Please design the lower deck of a cargo quadcopter's hub, 1,000 a year. Datum: hub centre, nose toward -y.

Four arm clamps, each 38 mm long and 40 wide, sit on it at 45° to the nose line, centred 72 mm out. Each has four M3 bolts, 27 mm apart along the arm and 31 across. At each clamp's middle a screw end and M3 nut hang 5 mm down and must take a socket.

M3 posts stand at (±16, -80.5) and (±10, 91). Two upright camera plates, 2 mm thick, enter from above at x = ±10.6 with tabs 6 mm long at y = -77 and -65. Boards with 30.5 mm square M3 patterns sit at the centre and at (0, 53).

Straps up to 30 mm wide hang a 4 kg payload below, 80 N in a pull-up. Each arm also pulls outward with 365 N. Outdoor use; weight and cost both matter.

The plate works mainly in tension, pulled outward by four arms, so it is a flat sheet with a lobe under each clamp. The lobes reach 92.5 mm, just past the clamps.

A 24 mm opening in each lobe lets a socket reach the hanging nut. About 19 mm of width remains beside it. At 2 mm thick that is 38 mm², so 365 N gives about 10 MPa. Glass-epoxy breaks at about 350 MPa, which leaves plenty for bending and hole edges; carbon sheet would cost more for strength that isn't needed. FR4 also stands the wet.

It is drilled and routed in one outline. Screw holes are 3.2 mm. The tab slots are 2.2 by 6.1 mm, to allow for scatter in sheet thickness, and have relieved corners so that square tabs seat.

Strap slots are 36 mm long for 30 mm straps: three 8 mm wide at 35 mm pitch, and a 5 mm one in each side wing.

The part in build123d (millimetres):

```python
"""Bottom plate."""

from math import cos, radians, sin, tan
from build123d import *

ARM_ANGLES = (45, 135, 225, 315)
SHEET = 2  # all plates: FR4 glass-epoxy without copper, black on both faces, pale at the cut edges
SCREW_HOLE = 3.2  # M3, in the plates
BOLT_SPAN = 31  # across the tube
ROOT_RADIUS = 72  # hub centre to the middle of a root clamp
ROOT_BOLT_PITCH = 27  # along the tube
LOBE = (92.5, 36, 10)
WING = (69.5, 43, 10)
NOSE = (85, 45, 13)
BOTTOM_TAIL = (96, 42, 10)
CORNER_R = 2.5
WING_NOTCH_R = 3.5
END_NOTCH_R = 5
ROOT_OPENING_D = 24
BOARD_PATTERN = 30.5  # standard flight controller and video transmitter pattern, M3
TRANSMITTER_Y = 53
SLOT_LENGTH = 36
SLOT_R = 2
STRAP_SLOT_WIDTH, STRAP_SLOT_PITCH = 8, 35  # for the payload's straps, to 30 wide
WING_SLOT_WIDTH, WING_SLOT_X = 5, 54.5
NOSE_POST = (16, -80.5)
TAIL_POST = (10, 91)
CAMERA_GAP = 19.2  # standard 19 mm camera
CAMERA_Y = -71  # middle between the tabs
TAB_LENGTH, TAB_PITCH, TAB_PLAY = 6, 12, 0.1
TAB_SLOT_WIDTH = SHEET + 0.2  # room for the laminate's scatter in thickness
RELIEF_R = 0.8  # cutter relief in the corners of tabs and their slots


def pair(x, y):
    """A place and its mirror image across the centre line."""
    return [(-x, y), (x, y)]


def on_arms(places):
    """Places given along and across an arm, repeated on all four arms."""
    turns = [(cos(radians(a)), sin(radians(a))) for a in ARM_ANGLES]
    return [(u * c - v * s, u * s + v * c) for c, s in turns for u, v in places]


def grid(x_pitch, y_pitch, x=0, y=0):
    return [(x + i * x_pitch / 2, y + j * y_pitch / 2) for i in (-1, 1) for j in (-1, 1)]


ROOT_BOLTS = on_arms(grid(ROOT_BOLT_PITCH, BOLT_SPAN, x=ROOT_RADIUS))
ROOT_PINS = on_arms([(ROOT_RADIUS, 0)])
POSTS = pair(*NOSE_POST) + pair(*TAIL_POST)
CAMERA_X = (CAMERA_GAP + SHEET) / 2
HUB_HOLES = ROOT_BOLTS + POSTS + grid(BOARD_PATTERN, BOARD_PATTERN)
BOTTOM_PLATE_HOLES = HUB_HOLES + grid(BOARD_PATTERN, BOARD_PATTERN, y=TRANSMITTER_Y)


def hub_sketch(tail):
    """The plate without its screw holes: four lobes, two wings, nose and tail, root openings, and the slots for straps and tabs."""
    tongues = [*((LOBE, angle) for angle in ARM_ANGLES), (WING, 0), (WING, 180), (NOSE, -90), (tail, 90)]
    with BuildSketch() as hub:
        for (reach, width, flare), angle in tongues:
            root = width / 2 + reach * tan(radians(flare))
            Polygon((0, -root), (reach, -width / 2), (reach, width / 2), (0, root), align=None, rotation=angle)
        for corners, radius in ((slice(8, None), CORNER_R), (slice(4, 8), END_NOTCH_R), (slice(4), WING_NOTCH_R)):
            fillet(hub.vertices().sort_by_distance((0, 0, 0))[corners], radius)
        with Locations(ROOT_PINS):
            Circle(ROOT_OPENING_D / 2, mode=Mode.SUBTRACT)
        with GridLocations(STRAP_SLOT_PITCH, 0, 3, 1):
            RectangleRounded(STRAP_SLOT_WIDTH, SLOT_LENGTH, SLOT_R, mode=Mode.SUBTRACT)
        with Locations(pair(WING_SLOT_X, 0)):
            RectangleRounded(WING_SLOT_WIDTH, SLOT_LENGTH, SLOT_R, mode=Mode.SUBTRACT)
        with Locations(grid(2 * CAMERA_X, TAB_PITCH, y=CAMERA_Y)):
            Rectangle(TAB_SLOT_WIDTH, TAB_LENGTH + TAB_PLAY, mode=Mode.SUBTRACT)
            with GridLocations(0, TAB_LENGTH + TAB_PLAY - 2 * RELIEF_R, 1, 2):
                SlotCenterToCenter(TAB_SLOT_WIDTH, 2 * RELIEF_R, mode=Mode.SUBTRACT)
    return hub.sketch


with BuildPart() as plate:
    extrude(hub_sketch(BOTTOM_TAIL), SHEET)
    with Locations(BOTTOM_PLATE_HOLES):
        Hole(SCREW_HOLE / 2)

result = plate.part
```
